A clamp bolt on a steam vessel swings through 88° on this pin, which ties the bolt's fork to a fixed aluminium lug and carries 2.4 kN when the lid is shut. The fork is 12.7 mm wide with a central 7 mm slot, and has a 6.2 mm hole in one cheek and a 5.1 mm hole in the other; the lug between them is about 6.1 mm thick at its 6.2 mm hole. The pin must stay in for good without pinching the fork on the lug, in wet heat up to 131 °C, and 12,000 are used a year.

At 12,000 a year the pin is cold headed from C10C wire, soft enough to be peened in place. It is plated with zinc-nickel, 8 µm thick, before it is fitted. Copper plating would be wrong in the wet: copper is nobler than both aluminium and steel, so it would eat away the lug round the pin, and the steel wherever peening cracks the plating. Zinc-nickel lies close to aluminium and is less noble than steel, so it guards the steel even at such cracks. It adds 0.016 mm to each diameter, which leaves 0.08 mm of clearance in the tighter hole, the tail's.

The body is 6 mm and the tail 5 mm. The shoulder between them bears on the inner face of the far cheek, so peening the tail to 6.5 mm grips that one cheek only and can't close the slot. Under the 7.2 mm head there is 0.2 mm of play, so the near cheek isn't drawn in either.

The load is shared by two shear planes, and the tail is the weaker: 1,200 / 19.6 = 61 MPa. Taken as a beam between the cheeks' centres, the body bends at about 190 MPa, which a pull test should prove.

The part in CadQuery (millimetres):

```python
"""Pivot pin, drawn as peened in place. It is headed with a plain 5 mm tail, about 7.7 mm long from the shoulder,
and plated with 0.008 mm of zinc-nickel before it is fitted; sizes are without the plating."""

import cadquery as cq

FORK = 12.7
FORK_SLOT = 7
PIN_D = 6
PIN_HEAD_D = 7.2
PIN_HEAD_H = 3
PEENED_D = 6.5
PIN_TAIL_D = 5
PIN_PLAY = 0.2


def solid(outline):
    """Half section of a turned outline, closed along its axis."""
    rows = [(0, outline[0][1]), *outline, (0, outline[-1][1])]
    return cq.Workplane("XZ").polyline([(d / 2, z) for d, z in rows]).close()


PIN_END = FORK / 2 + PIN_HEAD_H
PIN_BODY = [(PIN_HEAD_D - 1, PIN_END), (PIN_HEAD_D, PIN_END - 0.5), (PIN_HEAD_D, FORK / 2 + PIN_PLAY), (PIN_D, FORK / 2 + PIN_PLAY), (PIN_D, -FORK_SLOT / 2), (PIN_TAIL_D, -FORK_SLOT / 2)]

pin = solid(
    [*PIN_BODY, (PIN_TAIL_D, -FORK / 2), (PEENED_D, -FORK / 2), (PEENED_D, 0.8 - PIN_END), (PEENED_D - 2, -PIN_END)]
).revolve(360, (0, 0, 0), (0, 1, 0))

result = pin
```
